- Clamps a removable vial carousel to its spindle. The operator turns it by hand, with up to 1.5 N m and no tool.
- Datum: the seat in the carousel's top, z 0, on the axis.
- The seat lies in a recess Ø56 and 8 deep; the knob's disc should finish flush, with only the grip above.
- A Ø18 hole goes through the seat. Under it, 3 lower, ends a supporting column with a Ø26.6 bore, Ø31.6 outside. Clamp force should go into this column.
- The spindle has an M6 thread that begins at z -49 and is 12 deep.
- Solvent drips on it, and gloved fingers must find a hold.
- 600 a year.

The thread is far below the seat and has to be steel, while the grip can be plastic. I mould glass-filled PBT, which stands solvent well, over the head of an M6 × 60 hexagon screw. The screw reaches 9.5 mm into the spindle, and the hexagon takes the torque.

The knob rubs on the seat at a mean radius of 14.4 mm, which takes up most of the torque. With a friction of 0.2 there, and 0.6 mm of lever for the thread, the clamp force at 1.5 N m is roughly 1.5 / (0.2 × 0.0144 + 0.0006) = 430 N. Tightening presses the head down into the plastic over 58 mm², which gives 7.4 MPa. A tapered boss surrounds the head and passes through the 18 mm hole.

The disc is 55 mm across, with a 2.5 mm wall on top. A ring of 26.6 to 31 mm diameter bears on the seat directly above the column, so that the carousel's top isn't bent. Six ribs join the boss to this ring. The disc's rim and these ribs end 0.3 mm above the seat. Level with the ring they would touch the seat too, and a rim that warps slightly low would take the clamp force outside the column and bend the top. Two arched ribs rise 9 mm above the flush face for the fingers.

The model, in FreeCAD:

```python
"""Carousel knob. Its z 0 is the flush face, 8 above the seat."""

import math

import FreeCAD as App
import Part
from FreeCAD import Vector

KNOB_D = 55
KNOB_SEAT = 8
KNOB_GAP = 0.3  # rim and inner ribs end this far above the seat, so that only the ring bears
GRIP_H = 9


def cone(d0, d1, z0, z1):
    return Part.makeCone(d0 / 2, d1 / 2, z1 - z0, Vector(0, 0, z0))


def hexagon(across, z0, z1):
    r = across / 2 / math.cos(math.radians(30))
    corners = [Vector(r * math.cos(math.radians(a)), r * math.sin(math.radians(a)), z0) for a in range(0, 361, 60)]
    corners[-1] = corners[0]
    return Part.Face(Part.makePolygon(corners)).extrude(Vector(0, 0, z1 - z0))


def radius_arc(start, end, radius):
    """An arc across x that bulges to the left on its way from start to end."""
    chord = end - start
    sagitta = radius - math.sqrt(radius**2 - (chord.Length / 2) ** 2)
    middle = (start + end) * 0.5 + Vector(0, -chord.z, chord.y) * (sagitta / chord.Length)
    return Part.Arc(start, middle, end).toShape()


def ribs(count, r0, r1, z_root, z_end, start=0):
    points = [(-1.1, z_root), (1.1, z_root), (0.85, z_end), (-0.85, z_end), (-1.1, z_root)]
    outline = Part.makePolygon([Vector(r0, y, z) for y, z in points])
    rib = Part.Face(outline).extrude(Vector(r1 - r0, 0, 0))
    return [rib.rotated(Vector(0, 0, 0), Vector(0, 0, 1), start + i * 360 / count) for i in range(count)]


KNOB_WALL, KNOB_BOSS, KNOB_RING, KNOB_RIBS = 2.5, (16.5, 11, 16), (26.6, 31), 6  # boss: its diameters and depth; the ring bears over the supporting column
STUD_D = 6
STUD_L = 60
STUD_HEAD = (10, 4)
STUD_Z = -KNOB_WALL - STUD_HEAD[1]


def knob_body():
    """A flush disc with two arched ribs for the fingers."""
    arch = ((KNOB_D / 2) ** 2 + (GRIP_H - 1) ** 2) / (2 * (GRIP_H - 1))

    def at(y, z):
        return Vector(-KNOB_D, y, z)

    outline = Part.Wire([
        *Part.makePolygon([at(0, -KNOB_SEAT), at(KNOB_D, -KNOB_SEAT), at(KNOB_D, 0), at(10.5, 0)]).Edges,
        radius_arc(at(10.5, 0), at(6.1, 4), 4.5),
        *Part.makePolygon([at(6.1, 4), at(5.5, GRIP_H + 1), at(2.9, GRIP_H + 1), at(2.3, 2)]).Edges,
        radius_arc(at(2.3, 2), at(0, 0), 2.35),
        Part.LineSegment(at(0, 0), at(0, -KNOB_SEAT)).toShape(),
    ])
    half = Part.Face(outline).extrude(Vector(2 * KNOB_D, 0, 0))
    body = half.fuse(half.mirror(Vector(0, 0, 0), Vector(0, 1, 0))).removeSplitter()
    body = body.common(Part.makeCylinder(arch, 3 * KNOB_D, Vector(0, -1.5 * KNOB_D, GRIP_H - arch), Vector(0, 1, 0)))
    return body.common(cone(KNOB_D, KNOB_D - 0.7, KNOB_GAP - KNOB_SEAT, GRIP_H + 2))


def make_knob_stud():
    head = hexagon(STUD_HEAD[0], 0, STUD_HEAD[1])
    shank = Part.makeCylinder(STUD_D / 2, STUD_L - 0.7, Vector(0, 0, 0.7 - STUD_L))
    tip = cone(STUD_D - 1.4, STUD_D, -STUD_L, 0.7 - STUD_L)
    return head.multiFuse([shank, tip]).removeSplitter()


knob = knob_body().cut(cone(KNOB_D - 5, KNOB_D - 5.3, -KNOB_SEAT, -KNOB_WALL))
ring = cone(KNOB_RING[1], KNOB_RING[1] + 0.2, -KNOB_SEAT, -KNOB_WALL).cut(
    cone(KNOB_RING[0], KNOB_RING[0] - 0.2, -KNOB_SEAT, -KNOB_WALL)
)
star = ribs(KNOB_RIBS, KNOB_BOSS[1] / 2, KNOB_RING[0] / 2 + 1, -KNOB_WALL, KNOB_GAP - KNOB_SEAT, 30)
boss = cone(KNOB_BOSS[1], KNOB_BOSS[0], -KNOB_BOSS[2], -KNOB_WALL)
knob = knob.multiFuse([ring, *star, boss]).removeSplitter()
knob = knob.cut(make_knob_stud().translated(Vector(0, 0, STUD_Z)))

result = knob.removeSplitter()
Part.show(result)
```
